An underwater gripper closes when a turning screw draws a push rod back. I need the nut between them. It runs greased in a dry tube, at up to 240 rpm, for a 24 mm stroke.

The screw is stainless, Tr8 x 1.5. The rod is stainless too: its end has an M14 x 1 male thread, 12 mm long, with a relief behind it, 2 mm long and 12.6 mm across. The end is hollow so that the screw can enter. A 4 mm cross hole lies 7.25 mm from the rod's end, and the nut must be locked there against unscrewing.

The pull is 1,450 N, with 2,900 N for a fraction of a second. From the rod's end, you have 17 mm toward the rod and 16 mm toward the motor, inside a 33 mm bore. We make 60 grippers a year.

Stainless on stainless would gall, so the nut is phosphor bronze, turned from bar. It is 19 mm across and 25 mm long.

The rear 12 mm carries the Tr8 x 1.5 thread, eight turns. Their flanks give π x 7.25 x 0.75 x 8 = 137 mm2, so the pressure is 10.6 MPa at 1,450 N and 21 MPa at the peak.

The front 13 mm slips over the rod: 11 mm of M14 x 1, then a 2 mm relief where the threading tool runs out. The step behind it stops the rod's end when the nut is run home. Outside this thread 2.5 mm of wall remains, enough for an M3 hole that takes a short key screw.

In assembly the nut is run home, then backed off by up to half a turn until the key finds the rod's cross hole. Half a turn is only 0.5 mm, and the 4 mm hole leaves the 3 mm key that much play each way.

CAD program (FreeCAD, mm):

```python
"""Lead nut. The rod's end is at z = -105; the rod lies toward +z, the motor toward -z."""

import FreeCAD as App
import Part
from FreeCAD import Vector

PUSH_END = -105
NUT_Z = (-117, -92)
PUSH_THREAD_D = 14
NUT_D = 19
NUT_KEY_Z = -97.5
LEAD_SCREW = 8


def turned(*corners):
    """A round piece, from the corners (diameter, z) of its half section."""
    points = [Vector(d / 2, 0, z) for d, z in corners]
    face = Part.Face(Part.makePolygon(points + points[:1]))
    return face.revolve(Vector(0, 0, 0), Vector(0, 0, 1), 360)


back, front = NUT_Z
nut = turned((LEAD_SCREW, back), (NUT_D, back), (NUT_D, front - 0.5), (NUT_D - 2 * 0.5, front),
             (PUSH_THREAD_D, front), (PUSH_THREAD_D, PUSH_END + 2), (PUSH_THREAD_D + 0.4, PUSH_END + 2),
             (PUSH_THREAD_D + 0.4, PUSH_END), (LEAD_SCREW, PUSH_END))
nut = nut.cut(Part.makeCylinder(1.5, 5 + 1, Vector(NUT_D / 2 + 1, 0, NUT_KEY_Z), Vector(-1, 0, 0)))

result = nut
Part.show(result)
```
